This plate closes the top of a robot's pedestal and is the face that the robot's base bolts to.

Requirements, from the centre of the mounting face (x to the rear):

- The base's foot covers x = −160 to 288 and y = ±160. It is held by M16 bolts at (±135, ±135) that reach 20 mm below its seat.
- Two 12 mm dowels, 15 mm deep, locate it at (100, 145) and (−100, −135).
- Underneath stands a 200 mm square hollow column with 8 mm walls, joined permanently.
- A hand must pass up through the middle to a grease plug.
- The robot tilts the joint with up to 2270 N m.
- The mounting face must be flat once the pedestal is finished.
- Yearly need: 500.

Tilt puts 2270 / (2 × 0.27) = 4.2 kN on each bolt of a pair, and the bolts stand 35 mm outside the column. Across the plate at the column's face that is 2 × 4200 × 35 / (360 × 19² / 6) = 14 MPa, so 19 mm is ample in bending. The thickness is there for the threads: M16 tapped right through has 19 mm of engagement, more than one diameter, and no loose nuts are needed.

The blank is laser-cut from 20 mm S235, 360 mm square with 20 mm corners, which leaves 45 mm from bolt to edge. A 140 mm opening lets the hand through and stays inside the column.

Welding pulls the plate out of flat. So 1 mm is left on, and the face is milled and the dowel holes reamed after welding. Both rims have a 0.5 mm chamfer. So have both edges of the 140 mm opening: a hand passes them, and left sharp they could cut it.

CAD program (build123d, mm):

```python
"""Top plate. z = 0 is its underside; the milled mounting face is z = 19."""

import math
from dataclasses import dataclass
from build123d import *

PITCH = {3: 0.5, 4: 0.7, 5: 0.8, 6: 1, 8: 1.25, 10: 1.5, 12: 1.75, 14: 2, 16: 2, 25: 1.5}
STOCK = 3  # left on cast faces for machining
LEAD_IN = 0.5
CENTRE = (0, 0)


def spot(way, level, u=0, v=0):
    return Vector({"X": (level, u, v), "Y": (u, level, v), "Z": (u, v, level)}[way[1]])


def sign(way):
    return 1 if way[0] == "+" else -1


def out(way):
    return spot(way, sign(way))


def on(way, level, at=CENTRE, turn=0):
    """The place of a piece whose z points that way."""
    return Plane(spot(way, level, *at), spot(way, 0, 1, 0), out(way)).location * Rot(0, 0, turn)


def polar(r, angle, at=CENTRE):
    return at[0] + r * math.cos(math.radians(angle)), at[1] + r * math.sin(math.radians(angle))


def grid(du, dv, at=CENTRE):
    return [(at[0] + a * du / 2, at[1] + b * dv / 2) for a, b in ((-1, -1), (1, -1), (1, 1), (-1, 1))]


def disc(d, at=CENTRE):
    return [(*at, d / 2)]


def rect(u0, u1, v0, v1, r=0):
    return [(u0 + r, v0 + r, r), (u1 - r, v0 + r, r), (u1 - r, v1 - r, r), (u0 + r, v1 - r, r)]


def oblong(du, dv, r=0, at=CENTRE):
    return rect(at[0] - du / 2, at[0] + du / 2, at[1] - dv / 2, at[1] + dv / 2, r)


def corners(points):
    """The outline of a polygon whose corners (u, v) or (u, v, r) are rounded."""
    if sum(a[0] * b[1] - a[1] * b[0] for a, b in zip(points, points[1:] + points[:1])) < 0:
        points = points[::-1]
    circles = []
    for before, (u, v, *r), after in zip(points[-1:] + points[:-1], points, points[1:] + points[:1]):
        a, b = (Vector(p[0] - u, p[1] - v).normalized() for p in (before, after))
        r = r[0] if r else 0
        shift = (a + b) * (r / abs(b.cross(a).Z)) if r else Vector()
        circles.append((u + shift.X, v + shift.Y, math.copysign(r, b.cross(a).Z)))
    return circles


def inset(outline, by):
    return [(u, v, r - by) for u, v, r in outline]


def sketch(outline, way="+Z", level=0):
    if len(outline) == 1:
        return Face(Wire.make_circle(outline[0][2], Plane(on(way, level, outline[0][:2]))))
    normals = [math.degrees(math.atan2(b[1] - a[1], b[0] - a[0]) - math.acos((a[2] - b[2]) / math.dist(a[:2], b[:2]))) for a, b in zip(outline, outline[1:] + outline[:1])]
    point = lambda c, angle: spot(way, level, *polar(c[2], angle, c[:2]))
    edges = []
    for k, c in enumerate(outline):
        first, last = normals[k - 1], normals[k]
        if abs(c[2]) > 1e-9:
            sweep = (last - first) % 360 if c[2] > 0 else -((first - last) % 360)
            edges.append(Edge.make_three_point_arc(point(c, first), point(c, first + sweep / 2), point(c, last)))
        edges.append(Edge.make_line(point(c, last), point(outline[(k + 1) % len(outline)], last)))
    return Face(Wire(edges))


def prism(way, outline, start, end, mode=Mode.ADD):
    """Extrudes an outline between two levels."""
    return extrude(sketch(outline, way, start), abs(end - start), dir=spot(way, end - start).normalized(), mode=mode)


def spun(profile, way="+Z", at=CENTRE, mode=Mode.ADD):
    """Revolves a profile of (radius, level) or (radius, level, corner radius) about the axis through at."""
    place = on("+" + way[1], 0, at)
    return revolve(place * sketch(corners(list(profile)), "+Y"), Axis(place.position, out("+" + way[1])), mode=mode)


@dataclass
class Pocket:
    """All inside the outline is milled away from top down to floor. Kinds: face (open), pocket, seat (a fit, with a lead-in), fit (the lead-in is on its mate)."""
    name: str
    way: str
    outline: list
    top: float
    floor: float
    kind: str = "pocket"
    line_bored: bool = False  # finished from the far side, in line with the seat that faces it


@dataclass
class BackFace:
    """A land on the far side of a wall, cut through the wall's bore."""
    name: str
    way: str
    at: tuple
    d: float
    level: float
    bore: float
    cutter: float


@dataclass
class Track:
    """A ring as wide as the cutter, milled round the axis from top down to floor."""
    name: str
    way: str
    inside: float
    width: float
    top: float
    floor: float


@dataclass
class Holes:
    """Kinds: drill, ream, tap (depth is the thread's), flat (a counterbore)."""
    name: str
    way: str
    points: list
    level: float
    d: float
    depth: float
    kind: str = "drill"
    through: bool = False
    tip: int = 140  # carbide on the mill; 118 on the drill press

    @property
    def cone(self):
        return self.core / 2 / math.tan(math.radians(self.tip / 2))

    @property
    def core(self):
        return {"tap": round((self.d - PITCH.get(self.d, 0)) * 10 + 0.01) / 10, "ream": self.d - 0.2}.get(self.kind, self.d)

    @property
    def drilled(self):
        return self.depth + (0 if self.through else {"tap": 3 * PITCH.get(self.d, 0), "ream": self.tip == 140}.get(self.kind, 0))


def tapped(name, way, points, level, d, depth, through=False):
    return Holes(name, way, points, level, d, depth, "tap", through)


def faced(name, way, outline, level, stock=STOCK):
    return Pocket(name, way, outline, level + sign(way) * (stock + 0.5), level, "face")


def hole_shape(h):
    r, core, tip = h.d / 2, h.core / 2, -h.drilled - h.cone
    if h.through or h.kind == "flat":
        profile = [(0, 0), (r, 0), (r, -h.depth), (0, -h.depth)]
    else:
        profile = list(dict.fromkeys([(0, 0), (r, 0), (r, -h.depth), (core, -h.depth), (core, -h.drilled), (0, tip)]))
    return Solid.revolve(sketch(corners(profile), "+Y"), 360, Axis.Z)


def machine(cuts):
    """Takes the milled and drilled features off the part that is being built."""
    for c in cuts:
        s = sign(c.way)
        if isinstance(c, Holes):
            shape = hole_shape(c)
            add([shape.moved(on(c.way, c.level, p)) for p in c.points], mode=Mode.SUBTRACT)
        elif isinstance(c, BackFace):
            prism(c.way, disc(c.d, c.at), c.level, c.level - s * (STOCK + 1), Mode.SUBTRACT)
        elif isinstance(c, Track):
            spun([(c.inside / 2, c.top), (c.inside / 2 + c.width, c.top), (c.inside / 2 + c.width, c.floor), (c.inside / 2, c.floor)], c.way, mode=Mode.SUBTRACT)
        elif c.kind == "seat":
            u, v, r = c.outline[0]
            spun([(0, c.top), (r + LEAD_IN, c.top), (r, c.top - s * LEAD_IN), (r, c.floor), (0, c.floor)], c.way, (u, v), Mode.SUBTRACT)
        else:
            prism(c.way, c.outline, c.top, c.floor, Mode.SUBTRACT)


def plate(outline, thickness, holes=()):
    """A flat blank on z = 0 with its cut-outs."""
    prism("+Z", outline, 0, thickness)
    if holes:
        extrude([sketch(h) for h in holes], thickness, dir=(0, 0, 1), mode=Mode.SUBTRACT)


PLATE_CHAMFER = 0.5  # on the outer edges of both faces and on both edges of the opening
TOP_PLATE, TOP_BLANK, TOP_T = 360, 20, 19  # it is faced after welding
BASE_BOLTS = grid(270, 270)
BASE_DOWELS = [(100, 145), (-100, -135)]
TOP_FLAT = oblong(TOP_PLATE, TOP_PLATE, 20), TOP_BLANK, [disc(140)]
TOP_CUTS = [faced("mounting face", "+Z", inset(TOP_FLAT[0], -4), TOP_T, TOP_BLANK - TOP_T), tapped("base bolts", "+Z", BASE_BOLTS, TOP_T, 16, TOP_T, True), Holes("base dowels", "+Z", BASE_DOWELS, TOP_T, 12, 15, "ream")]


def rim_edges(p):
    faces = p.faces().sort_by(Axis.Z)
    return faces[0].outer_wire().edges() + faces[-1].outer_wire().edges()


with BuildPart() as p:
    plate(*TOP_FLAT)
    machine(TOP_CUTS)
    faces = p.faces().sort_by(Axis.Z)
    opening = [face.inner_wires().sort_by(SortBy.LENGTH)[-1].edge() for face in (faces[0], faces[-1])]  # a hand passes it
    chamfer(rim_edges(p) + opening, PLATE_CHAMFER)

result = p.part
```
